A magnetic coupling drives a rotor through a fixed plate, and one design of carrier serves on both sides of it, so 600 are needed a year. Measured from the plate's surface, twenty disc magnets of 6 x 3 mm, north and south in turn on a 37 mm radius, must stand 0.8 mm off; the 8 mm shaft has a flat 3.5 mm from its axis, which a key can reach 16.3 mm from the plate, and a bearing's inner ring (15 to 20.4 mm diameter) must be met at 20.8 mm. The room is 90 mm across, and a sensor behind its wall, 6.5 mm from the plate, counts turns by two 4 x 3 mm magnets at the rim. Load is 0.8 N m and 39 N of pull at 2,000 rpm, in solvent vapour.

The magnets need iron behind them to close their field from pole to pole, and the vapour would rust plain steel. Ferritic stainless 430 does both jobs; it is turned, then drilled and balanced.

The disc is 84 mm across, 3 mm clear of the wall, and 6 mm thick. Pockets 1.5 mm deep place the magnets and leave 4.5 mm of steel behind them. Half of each magnet stands proud, so less of its field leaks sideways into the disc. Each one passes only 0.8 / 0.037 / 20 = 1.1 N, which adhesive holds.

A 19 mm boss brings the length to 18.5 mm, up to the bearing's inner ring without touching the outer one. An M4 set screw in it presses on the shaft's flat.

The two rim pockets lie midway between magnets. In line with one, the wall is less than 2 mm, and a 1.5 mm pocket would almost break through.

CAD program (build123d, mm):

```python
"""Magnet carrier. Its z starts at the disc's face towards the plate, 2.3 mm from the plate's surface, and runs away from the plate."""

from build123d import *

UP = (0, 0, 1)
RIGHT = (1, 0, 0)
BACK = (0, 1, 0)
BASE = (Align.CENTER, Align.CENTER, Align.MIN)
CUT = Mode.SUBTRACT
CARRIER_D = 84
CARRIER_T = 6
CARRIER_L = 18.5
CARRIER_BOSS = 19
SHAFT_D = 8
GRUB_Z = 14
MAGNET_D, MAGNET_T, MAGNET_PROUD, MAGNET_R, POLES = 6, 3, 1.5, 37, 20  # slips at 0.8 N m, pulls with 39 N
MARKER_D = 4  # two more magnets in the rim of the spindle's carrier, for the speed sensor


def at(x, y, z, way=UP):
    """A place whose z points along way."""
    return Plane((x, y, z), x_dir=BACK if way[0] else RIGHT, z_dir=way).location


def ring(r, count, z, way=UP, start=0):
    return [Rot(0, 0, start + 360 * i / count) * at(r, 0, z, way) for i in range(count)]


MARKERS = ring(CARRIER_D / 2, 2, CARRIER_T / 2, RIGHT, 180 / POLES)


def section(corners, plane=Plane.XZ):
    """A closed sketch; a third number rounds that corner."""
    with BuildSketch(plane) as sketch:
        Polygon(*[c[:2] for c in corners], align=None)
        for c in corners:
            if len(c) == 3:
                fillet(sketch.vertices().sort_by_distance((c[0], c[1], 0))[0], c[2])
    return sketch.sketch


def holes(places, d, base=0, depth=7):
    """Holes at the places of fasteners, in a piece whose origin stands at the height base."""
    with Locations(*[Pos(0, 0, -base) * p for p in places]):
        Cylinder(d / 2, 2 * depth, mode=CUT)


def rod(d, z0, z1, mode=Mode.ADD):
    with Locations((0, 0, z0)):
        Cylinder(d / 2, z1 - z0, align=BASE, mode=mode)


PITCH = {3: 0.5, 4: 0.7, 5: 0.8, 6: 1, 8: 1.25}


def tapped(places, d, depth, drilled=None):
    """Tapped holes that go down from their places."""
    with Locations(*places):
        rod(d, -depth, 0, CUT)
        if drilled:
            rod(d - PITCH[d], -drilled, 0, CUT)


CARRIER_OUTSIDE = [(CARRIER_D / 2, 0), (CARRIER_D / 2, CARRIER_T), (CARRIER_BOSS / 2, CARRIER_T), (CARRIER_BOSS / 2, CARRIER_L)]
POCKET_D, MARKER_POCKET = MAGNET_D + 0.1, MARKER_D + 0.1

with BuildPart() as part:
    revolve(section([(SHAFT_D / 2, 0), *CARRIER_OUTSIDE, (SHAFT_D / 2, CARRIER_L)]), Axis.Z)
    with PolarLocations(MAGNET_R, POLES):
        rod(POCKET_D, 0, MAGNET_T - MAGNET_PROUD, CUT)
    holes(MARKERS, MARKER_POCKET, depth=MAGNET_T - MAGNET_PROUD)
    tapped([at(CARRIER_BOSS / 2, 0, GRUB_Z, RIGHT)], 4, CARRIER_BOSS / 2)

result = part.part
```
